A toy quadcopter needs one piece above its battery to hold the cell, the circuit board and the power switch. In mm: X across, Y lengthwise with the tail at -Y, z from the floor.
- Lower shell: posts end at z=13.3, at X=±23, Y=6 and -13; 1.7 x 6 screws
- Cell: 25 x 42 x 8, Y=-32 to 10, lying on the door at z=4.6; leads leave at the tail; a 20 x 3.5 x 1 foam strip presses it down
- Door: side walls at X=±12.8 to ±14 end at z=9.5 and, toward the tail, at Y=-31.5; Ø2.8 hinge pins at Y=13.3, z=6.8, X=±17.7 to ±20, lie in slots open at the top and must stay there
- Board: 39 square, underside z=19.9; grommets at X, Y=±16, bore 3, lips 1.2 squeezed by 0.2; 1.4 x 6 screws with 4.6 mm washer heads
- Switch: 8.6 x 4.5, 4.4 high, centred at z=16.6, Y=-32.25; lever toward the tail; a rib of the upper shell, ending at z=18.8, holds it down
- Two 1.3 mm supply wires pass from board to cell
- 100,000 a year

The natural shape is a flat roof with walls below and posts above, moulded in ABS and parted through the roof.

The roof is 1.1 mm thick and rests on the four posts. That leaves 8.7 mm over the door for an 8 mm cell, so the foam is squeezed by 30 %. It sits on a crossbar between two windows.

A front wall and two rear corners hold the cell lengthwise, 42.8 mm apart. The corners reach down to z=5.2, almost to the door, with ramps to lead the cell in. The 19 mm between them lets its leads out.

Two short ribs end 0.15 mm above the hinge pins and shut their slots. Screwing the cradle down therefore also fits the door.

Each board post carries a 2.9 mm spigot through its grommet. The screw stops on the spigot, so its tightness can't crush the rubber.

The switch drops into a pocket 1.2 mm deep, whose wall passes under the lever. The supply wires go down an open notch at the side.

CAD program (CadQuery, mm):

```python
"""Battery cradle."""

import math
import cadquery as cq

WALL = 1
DRAFT = 0.6
CLEAR = 1.9
CELL_L = 42
CELL_TAIL = -32
BAY_HALF = 17.7
HINGE_Y, HINGE_Z, PIN_D, PIN_END, PIN_PLAY = 13.3, 6.8, 2.8, 20, 0.15
TRAY_TOP = 9.5
STOP_X, STOP_T, STOP_FOOT, STOP_RAMP = 9.5, 1.2, 5.2, 2  # the cradle's two corners behind the cell
STOP_Y = CELL_TAIL - 0.3
ROOF_Z, ROOF_T, ROOF_HALF, ROOF_FRONT, ROOF_BACK, CRADLE_HALF, CRADLE_BACK = 13.3, 1.1, 20.2, 18.6, -19, 12.8, STOP_Y - STOP_T
ROOF_TOP, CRADLE_FRONT, CRADLE_FOOT = ROOF_Z + ROOF_T, CELL_TAIL + CELL_L + 0.5, TRAY_TOP + 0.1
WINDOW_Y = (-1, -17.5)
WINDOW_L = 12.5
CRADLE_SCREWS, CRADLE_EAR = [(x, y) for x in (-23, 23) for y in (6, -13)], 5
SWITCH_L = 8.6
SWITCH_H = 4.5
SWITCH_Y = -30
BOARD_T = 1
BOARD_PITCH = 32
POST_D = 4.6
POST_TOP = 18.9
GROMMET_BORE = 3
GROMMET_LIP = 1.2
GROMMET_SQUEEZE = 0.2
BOARD_PILOT = 1.1
BOARD_Z = POST_TOP + GROMMET_LIP - GROMMET_SQUEEZE
BOARD_TOP = BOARD_Z + BOARD_T
SPIGOT_TOP = BOARD_TOP + GROMMET_LIP - GROMMET_SQUEEZE
BOARD_HOLES = [(x * BOARD_PITCH / 2, y * BOARD_PITCH / 2) for x in (-1, 1) for y in (-1, 1)]
LEAN = math.tan(math.radians(DRAFT))


def post(d, root, tip):
    """A round boss or core pin with draft, d across at its tip."""
    height = abs(tip - root)
    return cq.Workplane(obj=cq.Solid.makeCone(d / 2, d / 2 + LEAN * height, height, cq.Vector(0, 0, tip), cq.Vector(0, 0, root - tip)))


def pilot(mouth, floor, d):
    """The cored hole for a tapping screw, with draft and a lead-in."""
    way = math.copysign(1, floor - mouth)
    lead_in = cq.Solid.makeCone(0.7 * d, d / 2 - 0.1, 0.5, cq.Vector(0, 0, mouth), cq.Vector(0, 0, way))
    return post(d - LEAN * abs(floor - mouth), mouth, floor).union(cq.Workplane(obj=lead_in))


def rib(length, width, root, tip):
    """A rib with draft, length by width at its tip."""
    grow = 2 * LEAN * abs(tip - root)
    return (
        cq.Workplane("XY", origin=(0, 0, tip))
        .rect(length, width)
        .workplane(offset=root - tip)
        .rect(length + grow, width + grow)
        .loft(ruled=True)
    )


def rounded(length, width, radius):
    """A rectangle with rounded corners."""
    return cq.Sketch().rect(length, width).vertices().fillet(radius)


outer, (front_ear, back_ear) = CRADLE_HALF + WALL + 0.2, (y for _, y in CRADLE_SCREWS[2:])
switch_y = SWITCH_Y - SWITCH_H / 2
notch_x, notch_y = outer + ROOF_HALF, (front_ear + back_ear) / 2

cradle = (
    cq.Workplane("XY", origin=(0, 0, ROOF_Z))
    .pushPoints([(0, (ROOF_FRONT + ROOF_BACK) / 2)])
    .placeSketch(rounded(2 * ROOF_HALF, ROOF_FRONT - ROOF_BACK, 1))
    .extrude(ROOF_T)
    .pushPoints([(0, (ROOF_BACK + CRADLE_BACK - 0.1) / 2)])
    .rect(2 * outer, ROOF_BACK - CRADLE_BACK + 0.1)
    .extrude(ROOF_T)
    .pushPoints([(0, switch_y)])
    .rect(SWITCH_L + 2 * WALL + 0.3, SWITCH_H + 2 * WALL + 0.2)
    .extrude(ROOF_T)
    # open notches; the pigtail is laid into the left one
    .pushPoints([(-notch_x, notch_y), (notch_x, notch_y)])
    .placeSketch(rounded(2 * ROOF_HALF, front_ear - back_ear - CRADLE_EAR, 1))
    .cutBlind(ROOF_T)
    .pushPoints([(0, front_ear), (0, back_ear)])
    .slot2D(2 * CRADLE_SCREWS[2][0] + CRADLE_EAR, CRADLE_EAR)
    .extrude(ROOF_T)
    # two windows with a crossbar between
    .pushPoints([(0, y) for y in WINDOW_Y])
    .placeSketch(rounded(2 * CRADLE_HALF - 3, WINDOW_L, 2))
    .cutBlind(ROOF_T)
    .pushPoints([(0, (CRADLE_FRONT + WALL + ROOF_FRONT) / 2)])
    .placeSketch(rounded(2 * CRADLE_HALF - 3, 4, 1.5))
    .cutBlind(ROOF_T)
    .pushPoints(CRADLE_SCREWS)
    .circle(CLEAR / 2)
    .cutBlind(ROOF_T)
)

for side in (-1, 1):
    # wall beside the cell, on which the door shuts
    wall = rib(WALL, CRADLE_FRONT + WALL - STOP_Y, ROOF_Z, CRADLE_FOOT)
    cradle = cradle.union(wall.translate((side * (CRADLE_HALF + 0.55), (CRADLE_FRONT + WALL + STOP_Y) / 2, 0)))
    # shuts the door's notch
    shutter = rib(PIN_END - BAY_HALF - 0.2, PIN_D - 0.1, ROOF_Z, HINGE_Z + PIN_D / 2 + PIN_PLAY)
    cradle = cradle.union(shutter.translate((side * (BAY_HALF + PIN_END + 0.2) / 2, HINGE_Y, 0)))
    # corner behind the cell, as deep as the cell is thick
    corner = rib(CRADLE_HALF + WALL - STOP_X, STOP_T, ROOF_Z, STOP_FOOT)
    cradle = cradle.union(corner.translate((side * (STOP_X + CRADLE_HALF + WALL) / 2, STOP_Y - STOP_T / 2, 0)))

# lead-in of the corners
ramp = (
    cq.Workplane("YZ")
    .polyline([(STOP_Y - STOP_T + 0.5, STOP_FOOT), (STOP_Y + 0.1, STOP_FOOT), (STOP_Y + 0.1, STOP_FOOT + STOP_RAMP)])
    .close()
    .extrude(outer + 1, both=True)
)
cradle = cradle.cut(ramp)

# wall ahead of the cell
front_wall = rib(2 * (CRADLE_HALF + WALL) + 0.1, STOP_T, ROOF_Z, CRADLE_FOOT)
cradle = cradle.union(front_wall.translate((0, CRADLE_FRONT + STOP_T / 2, 0)))

# pocket of the switch
pocket = (
    cq.Workplane("XY", origin=(0, switch_y, ROOF_TOP))
    .rect(SWITCH_L + 2 * WALL + 0.3, SWITCH_H + 2 * WALL + 0.2)
    .rect(SWITCH_L + 0.2, SWITCH_H + 0.2)
    .extrude(1.2)
)
cradle = cradle.union(pocket)

# posts, each with a spigot for its grommet
for x, y in BOARD_HOLES:
    cradle = (
        cradle.union(post(POST_D, ROOF_TOP, POST_TOP).translate((x, y, 0)))
        .union(post(GROMMET_BORE - 0.1, POST_TOP, SPIGOT_TOP).translate((x, y, 0)))
        .cut(pilot(SPIGOT_TOP, ROOF_TOP, BOARD_PILOT).translate((x, y, 0)))
    )
cradle = cradle.faces(">Z").edges(cq.selectors.RadiusNthSelector(-1)).chamfer(0.2)

result = cradle
```
